This cover closes the battery bay under a robot vacuum cleaner and carries the suction inlet. Coordinates: x forward, y left, z up from the floor under the robot's centre.

- Body opening, 0.3 mm outside this line, mirrored: (27.6, 43), (54, 52), (54, 68), (77, 70), (81, 66). It adds 10 mm circles about the front bosses and runs to x 86 at y ±14, round a 45 mm caster recess about (105, 0).
- Underside flush at z 10, except at the outer front corners. There it follows the hollow over each side brush, a cone about (86, ±91) with a radius of 28 mm at z 10 that shrinks 1.5 mm per mm of height, and rises to z 13.3. The body's ledge is at z 13.3, with pockets up to z 17.2 over those two corners.
- Screw bosses: (83.2, ±47.5) at z 13.4; (30.7, 0 and ±25) at z 13.3.
- Battery, 18.9 x 133 mm, stands at x 71.1, its foot at z 14, and presses with 25 N in a drop.
- Air, 6 L/s, enters from the floor and leaves at z 24.6 into a port at x 37 to 47, y ±33.
- A scraper's flange, top at z 12.2, is clamped behind the inlet on the rear bosses.
- Dusty floors; 50,000 a year.

One piece does three jobs: cover, air duct and battery floor. At 50,000 a year an ABS injection moulding can combine them.

The passage narrows from 27 x 72 mm at the floor to 10 x 66 mm at the port. At 6 L/s the air speeds up from 3 to 9 m/s. All four sides lean inward going up, so the steel that forms the passage draws out downward. The duct's walls are 2.2 mm and the skin is 2.8 mm.

Four short ribs rise to z 14 and spread the battery's 25 N across the plate. Behind the inlet the underside is recessed to z 12.2 for the scraper. Only 1.1 mm of plate remains there, but along the rear screws it lies against the body's ledge, which takes the clamping force.

The two front screw heads sink 1.9 mm into the underside, with 1.5 mm of plastic above them. A small nib at the front edge gives a fingertip hold; it reaches down to z 8.1.

The model, in build123d:

```python
"""Battery hatch."""

import math
from functools import cache
from build123d import *

SIDES = (1, -1)  # left, right
WALL = 2.8
CLEAR_SMALL = 2.6
BODY_R = 150
Z_FLOOR = 10
Z_SEAM = 24
Z_INSIDE = Z_FLOOR + WALL
FLAT_R, BEVEL = 122, 0.35  # flat underside, and the rise per millimetre outside it
STEP_R, Z_SHELF = 135, 20.5  # step in which the bumper's retainer runs
REAR_END_X = -13
FRONT_R, FRONT_X = 142.5, -4  # wall behind the bumper
SKID_X, SKID_R = -103, 31
RAMP_X, RAMP_Y, RAMP_W, RAMP_ANGLE = 88, 41, 24, 8
HATCH = [(27.6, 43), (54, 52), (54, 68), (77, 70), (81, 66)]  # left half
HATCH_SCREW, Z_HATCH_SEAT, Z_LEDGE = (83.2, 47.5), 13.4, 13.3
SCRAPER_X = 30.7
SCRAPER_YS = (-25, 0, 25)
Z_SCRAPER_SEAT = 12.2
SCRAPER_GATE = (31.8, -12)
MOUTH, THROAT = (36, 63, 36), (37, 47, 33)  # x0, x1, half width
Z_THROAT, INLET_WALL = 24.6, 2.2
PACK_X = 71.1
Z_PACK = 14
BRUSH_AT = (86, 91)
DISH_R, DISH_FLOOR_R, Z_DISH = 28, 14.5, 19
CASTER_X = 105
RECESS_D = 45


def polar(r, angle, centre=(0, 0)):
    return centre[0] + r * math.cos(math.radians(angle)), centre[1] + r * math.sin(math.radians(angle))


def both(points):
    """Points of the left side, then their mirror images."""
    return [(x, s * y) for s in SIDES for x, y in points]


def outline(points, radius=0):
    """A face through corners (x, y) or (x, y, corner radius)."""
    if sum(a[0] * b[1] - b[0] * a[1] for a, b in zip(points, points[1:] + points[:1])) < 0:
        points = points[::-1]
    corners = [Vector(*p[:2]) for p in points]
    edges, ends = [], []
    for k, (here, p) in enumerate(zip(corners, points)):
        r = p[2] if len(p) > 2 else radius
        back, on = (corners[k - 1] - here).normalized(), (corners[(k + 1) % len(corners)] - here).normalized()
        half = math.radians(back.get_angle(on)) / 2
        a, b = (here + way * (r / math.tan(half)) for way in (back, on))
        ends.append((a, b, Edge.make_three_point_arc(a, here + (back + on).normalized() * (r / math.sin(half) - r), b) if r else None))
    for (_, b, arc), (a, _, _) in zip(ends, ends[1:] + ends[:1]):
        edges += ([arc] if arc else []) + ([Edge.make_line(b, a)] if (a - b).length > 1e-6 else [])
    return Face(Wire(edges))


def rect(x0, x1, y0, y1, radius=0):
    return outline([(x0, y0), (x1, y0), (x1, y1), (x0, y1)], radius)


def oblong(length, width, radius=0):
    return rect(-length / 2, length / 2, -width / 2, width / 2, radius)


def disc(d, at=(0, 0)):
    return Pos(*at) * Face(Wire.make_circle(d / 2))


def inset(face, by):
    return Face(face.outer_wire().offset_2d(-by)) if by else face


def prism(sketch, z0, z1, draft=0):
    """The sketch drawn from z0 to z1, narrowing toward z1 by the draft."""
    face = sketch.faces()[0]
    face = face if face.normal_at().Z > 0 else -face
    way = (0, 0, abs(z1 - z0))
    solid = Solid.extrude_taper(face, way, draft) if draft else Solid.extrude(face, way)
    return Pos(0, 0, z0) * (solid if z1 > z0 else solid.mirror(Plane.XY))


def cone(at, d, z0, z1, draft=0):
    """A round post of diameter d at z0; a positive draft narrows it toward z1."""
    plane = Plane((*at, z0), x_dir=(1, 0, 0), z_dir=(0, 0, 1 if z1 > z0 else -1))
    high = abs(z1 - z0)
    return Solid.make_cone(d / 2, d / 2 - high * math.tan(math.radians(draft)), high, plane) if draft else Solid.make_cylinder(d / 2, high, plane)


def edges_at(shape, z):
    return shape.edges().filter_by_position(Axis.Z, z - 0.001, z + 0.001)


def rooted(solids, z, radius, way=1):
    """What stands on a face at z (or hangs from it, with way -1), with a fillet all round its foot, on a thin slab inside that face."""
    body = (prism(oblong(4 * BODY_R, 4 * BODY_R), z - 0.5 * way, z) + solids).solid()
    return body.fillet(radius, [e for e in edges_at(body, z) if e.length < 3 * BODY_R])


def turned(profile, at=(0, 0), a0=0, a1=360):
    """A profile (r, z) revolved about a vertical axis."""
    return Pos(*at) * Rot(0, 0, a0) * Solid.revolve(Plane.XZ * outline(profile), a1 - a0, Axis.Z)


def across(sketch, y0, y1):
    """A sketch in (x, z) drawn from y0 to y1."""
    return Solid.extrude(Pos(0, y0, 0) * (Plane.XZ * sketch), (0, y1 - y0, 0))


def mirrored(*solids):
    return [*solids, *(s.mirror(Plane.XZ) for s in solids)]


def cut(shapes):
    for shape in shapes if isinstance(shapes, list) else [shapes]:
        add(shape, mode=Mode.SUBTRACT)


def pad(sketches, z0, z1, draft=0):
    add([prism(s, z0, z1, draft) for s in (sketches if isinstance(sketches, list) else [sketches])])


def posts(points, d, z0, z1, draft=0):
    add([cone(p, d, z0, z1, draft) for p in points])


def holes(points, d, z0, z1, draft=0):
    add([cone(p, d, z0, z1, draft) for p in points], mode=Mode.SUBTRACT)


@cache
def underside(t, top):
    """The body's lower skin, set in by t."""
    rim, z = BODY_R - t, Z_FLOOR + t
    z_rim = Z_FLOOR + t * math.hypot(1, BEVEL) + BEVEL * (rim - FLAT_R)
    with BuildPart() as reach:
        pad(rect(-2 * BODY_R, REAR_END_X - t + (top - Z_SEAM) / 50, -2 * BODY_R, 2 * BODY_R), top, 0, 1.15)
        add(turned([(0, 0), (STEP_R - t - 0.7, 0), (STEP_R - t + 0.3, Z_SEAM), (0, Z_SEAM)]))
        posts([(FRONT_X, 0)], 2 * (FRONT_R - t), Z_SHELF + t, top)
    with BuildPart() as skin:
        add(turned([(0, z), (FLAT_R - 0.17 * t, z, 30 - t), (rim, z_rim, 3 - t), (rim, top), (0, top)], a0=90, a1=450))
        add(reach.part, mode=Mode.INTERSECT)
        add(turned([(0, z), (SKID_R - t / 2, z, 4 - t), (SKID_R + 5 - t / 2, z + 8), (0, z + 8)], (SKID_X, 0)))
        flare = 0.3 * t
        cut([turned([(0, 0), (DISH_R + flare + 1.5, 0), (DISH_R + flare + 1.5, z - 1), (DISH_FLOOR_R + flare, Z_DISH + t, 4 + t), (0, Z_DISH + t)], p) for p in both([BRUSH_AT])])
        ramp = Pos(RAMP_X, RAMP_Y, z) * Rot(0, -RAMP_ANGLE, 0)
        cut(mirrored(ramp * prism(rect(-20, 50, -RAMP_W / 2 - t - 3, RAMP_W / 2 + t + 3), -12, 0, 14)))
    return skin.part


def hatch_plate(gap):
    return inset(outline(HATCH + [(x, -y) for x, y in HATCH[::-1]], 1.5), -gap)


def hatch_outline(gap=0):
    ears = [disc(9.4 + 2 * gap, p) for p in both([HATCH_SCREW])]
    return (hatch_plate(gap) + ears + rect(78, 86, -14 - gap, 14 + gap) - disc(RECESS_D + 2 - 2 * gap, (CASTER_X, 0))).faces()[0]


def inlet(t):
    """The suction duct's passage, grown by t."""
    sections = [Pos(0, 0, z) * rect(x0 - t, x1 + 1.45 * t, -y - t, y + t, 4 + t) for (x0, x1, y), z in ((MOUTH, Z_FLOOR), (THROAT, Z_THROAT))]
    return Solid.make_loft([s.outer_wire() for s in sections], ruled=True)


def scraper_line(back):
    """The scraper's run from tip to tip, set back by that much."""
    left = [(46.5 - 0.45 * back, 43.5 + 0.7 * back), (MOUTH[0] - 1.6 - back, 37 + 0.5 * back)]
    return left + [(x, -y) for x, y in left[::-1]]


def behind_scraper(back):
    """All that lies behind the scraper's line, set back by that much, from wing tip to wing tip."""
    (x, y), corner = scraper_line(back)[:2]
    left = [(0, 60), polar(12, 122.7, polar(1.2, 28.2, (x, y))), polar(1.2, 28.2, (x, y)), corner]
    return outline(left + [(x, -y) for x, y in left[::-1]])


with BuildPart() as hatch:
    add(underside(0, Z_SEAM))
    cut(underside(WALL, Z_SEAM + 5))
    add(prism(hatch_outline(), Z_FLOOR - 1, Z_SEAM - 1), mode=Mode.INTERSECT)
    add(rooted(inlet(INLET_WALL), Z_INSIDE, 1) & prism(rect(SCRAPER_X, PACK_X, -MOUTH[2] - 5, MOUTH[2] + 5), Z_FLOOR, Z_THROAT))
    posts(both([HATCH_SCREW]), 8, Z_FLOOR + 1, Z_HATCH_SEAT)
    ledge = inset(behind_scraper(0), -1.6) & hatch_outline()
    pad(ledge, Z_INSIDE - 1, Z_LEDGE)
    add(rooted(inlet(INLET_WALL), Z_LEDGE, 0.8) & prism(ledge, Z_INSIDE, Z_THROAT))
    pad([rect(PACK_X - 4, PACK_X + 5, y - 0.7, y + 0.7) for y in (-54, -20, 20, 54)], Z_INSIDE - 1, Z_PACK)  # the battery rests on these
    cut(inlet(0))
    seat = prism(behind_scraper(-0.1), Z_FLOOR - 1, Z_SCRAPER_SEAT)
    cut(seat.fillet(0.5, edges_at(seat, Z_SCRAPER_SEAT).filter_by_position(Axis.X, SCRAPER_X, PACK_X).filter_by_position(Axis.Y, -44, 44)))  # the soft flange beds into this corner
    holes([SCRAPER_GATE], 2.4, Z_FLOOR, Z_PACK)  # clears the vestige of the scraper's gate
    holes(both([HATCH_SCREW]), 5.4, Z_FLOOR - 1, Z_FLOOR + 1.9)
    holes(both([HATCH_SCREW]), CLEAR_SMALL, Z_FLOOR, Z_PACK)
    holes([(SCRAPER_X, y) for y in SCRAPER_YS], 2.3, Z_FLOOR, Z_PACK)
    add(across(outline([(74.5, Z_FLOOR + 0.5), (74.5, Z_FLOOR), (80, Z_FLOOR - 2, 0.6), (81, Z_FLOOR), (81, Z_FLOOR + 0.5)]), -1.5, 1.5))  # finger nib

result = hatch.part
```
